This propeller lifts one corner of a 27 g indoor drone. It turns clockwise seen from above, and each drone has two, so 200,000 a year.

Heights are from the motor's top face. The plain steel shaft is 0.8 mm in diameter and ends at 4.5 mm; a bearing tube, 2 mm across, stands up 0.4 mm round it. The propeller runs in a duct whose bore is 32.1 mm at 2.2 mm and flares to a lip at 4.7 mm.

In hover it must give 0.066 N at about 20,500 rpm, and at full throttle 2.6 times that at 33,000 rpm. Motor torque is 0.9 mN m at most. It goes on by hand, with no more than 30 N down the shaft, and has to stay on. It will hit walls and chair legs.

At 31 mm across, the tips keep at least 0.55 mm from the duct. Four blades with a mean chord near 5.5 mm give the hover thrust at a lift coefficient of about 0.9; two would need 1.8 and stall. The blade angle falls from 30 degrees at 7.5 mm radius to 18 at the tip, a pitch of about 30 mm over the outer half.

I mould it in PA6, which is tough in a knock and flows well into blades 0.6 to 0.7 mm thick. Their edges end in 0.25 mm lands. The gate sits in a dimple in the hub's crown, so all four blades fill alike, and the hub is cored from below to keep its walls even, at 0.7 to 0.9 mm. Only above the bore does the boss stay solid, about 2.5 mm thick; cut the first mouldings open there and look for voids.

The bore has a lead-in and a plain guide, then three flats, 2 mm long, on a 0.72 mm circle that grip the 0.8 mm shaft. The shaft's end stops on the bore's floor, 3.6 mm above the hub's underside, which leaves 0.5 mm between hub and bearing tube.

CAD program (FreeCAD, mm):

```python
"""Clockwise propeller. z = 0 is the hub's underside, 0.9 above the motor's top face; MOTOR_Z and PROP_Z count from the drone's feet."""

import math
import FreeCAD as App
import Part
from FreeCAD import Vector

MOTOR_Z = 19
SHAFT_D, SHAFT_OUT = 0.8, 4.5
PROP_Z, PROP_D, HUB_D, HUB_H, HUB_WALL = 19.9, 31, 6.9, 7.25, 0.9
DIMPLE_D, DIMPLE_H = 1, 0.25  # in the hub's crown; the gate lies in it
HUB_BOSS_D, HUB_BORE, HUB_GRIP, HUB_GRIP_L = 2.5, SHAFT_D + 0.04, SHAFT_D - 0.08, 2  # three short flats grip the 0.8 shaft by more than the mould's scatter
HUB_BORE_L = MOTOR_Z + SHAFT_OUT - PROP_Z  # the shaft's end is the stop
BLADE = [(2.2, 1.6, 3.45, 1.7, 0.5, 0.85), (4.5, 2.6, 3.6, 2.3, 0.3, 0.8), (7.5, 3.3, 3.7, 2.6, 0.35, 0.75), (11.5, 2.9, 3.45, 2.6, 1.15, 0.65), (16, 1.6, 3.2, 2.4, 1.9, 0.62)]
BLADES, CAMBER = 4, 0.05
BLADE_PROFILE = ((0.08, 0.8), (0.2, 0.97), (0.45, 1), (0.75, 0.92), (0.9, 0.75))  # shares of the chord and of the thickness
BLADE_EDGE = 0.25  # a land in place of a sharp edge


def camber_line(hand, radius, ahead, nose_z, behind, tail_z):
    nose, tail = Vector(radius, hand * ahead, nose_z), Vector(radius, -hand * behind, tail_z)
    return nose, (nose + tail) / 2 + Vector(0, 0, CAMBER * (nose - tail).Length), tail


def spline(points, parameters):
    curve = Part.BSplineCurve()
    curve.interpolate(Points=points, Parameters=parameters)
    return curve.toShape()


def blade_section(hand, *row):
    """A thin cambered section, square to the blade, with a round nose and a tapered tail."""
    camber = spline(list(camber_line(hand, *row[:-1])), [0.0, 0.5, 1.0])
    halves = [(0.0, BLADE_EDGE / 2), *[(along, share * row[-1] / 2) for along, share in BLADE_PROFILE], (1.0, BLADE_EDGE / 2)]
    stations = [along for along, _ in halves]
    points = [camber.valueAt(camber.getParameterByLength(along * camber.Length)) for along in stations]
    upper, lower = ([point + Vector(0, 0, side * half) for point, (_, half) in zip(points, halves)] for side in (1, -1))
    return Part.Wire([
        spline(upper, stations),
        Part.LineSegment(upper[-1], lower[-1]).toShape(),
        spline(lower, stations),
        Part.LineSegment(lower[0], upper[0]).toShape(),
    ])


def revolve_domed(points, radius, dome, angle):
    """Revolve an XZ profile about Z; an arc about (0, dome), with its middle at the angle, closes it."""
    points = [Vector(x, 0, z) for x, z in points]
    middle = Vector(radius * math.cos(angle), 0, dome + radius * math.sin(angle))
    arc = Part.Arc(points[-1], middle, points[0]).toShape()
    profile = Part.Wire(Part.makePolygon(points).Edges + [arc])
    return Part.Face(profile).revolve(Vector(0, 0, 0), Vector(0, 0, 1), 360)


def hub_hollow():
    """The ring that is cored out of the hub from below, and the bore for the shaft: a lead-in, a plain guide, then three flats."""
    r, boss, dome = HUB_D / 2 - HUB_WALL, HUB_BOSS_D / 2, HUB_H - HUB_D / 2
    top = dome + math.sqrt(r ** 2 - boss ** 2)
    ring = revolve_domed([(boss, top), (boss - 0.1, 0), (r + 0.06, 0), (r, dome)], r, dome, math.acos(boss / r) / 2)
    # a triangle's corners lie twice as far out as its flats
    corners = [Vector(HUB_GRIP * math.cos(math.radians(a)), HUB_GRIP * math.sin(math.radians(a)), 0) for a in (0, 120, 240)]
    flats = Part.Face(Part.makePolygon(corners + corners[:1])).extrude(Vector(0, 0, HUB_BORE_L))
    grip = Part.makeCylinder(HUB_BORE / 2 - 0.01, HUB_BORE_L).common(flats)
    guide = Part.makeCylinder(HUB_BORE / 2, HUB_BORE_L - HUB_GRIP_L)
    lead_in = Part.makeCone(HUB_BORE / 2 + 0.25, HUB_GRIP / 2 - 0.05, 0.45)
    bore = grip.multiFuse([guide, lead_in]).removeSplitter()
    return ring, bore


hand = -1

r = HUB_D / 2
blade = Part.makeLoft([blade_section(hand, *row) for row in BLADE], True, False, False, 8)
blade = blade.common(Part.makeCylinder(PROP_D / 2, HUB_H))
blades = [blade.rotated(Vector(0, 0, 0), Vector(0, 0, 1), i * 360 / BLADES) for i in range(BLADES)]

hub = revolve_domed([(0, HUB_H), (0, 0), (r, 0), (r, HUB_H - r)], r, HUB_H - r, math.pi / 4)
prop = hub.multiFuse(blades).removeSplitter()
for hollow in hub_hollow():
    prop = prop.cut(hollow)
prop = prop.cut(Part.makeCone(DIMPLE_D / 2 - 0.1, DIMPLE_D / 2, DIMPLE_H, Vector(0, 0, HUB_H - DIMPLE_H)))

result = prop.removeSplitter()
Part.show(result)
```
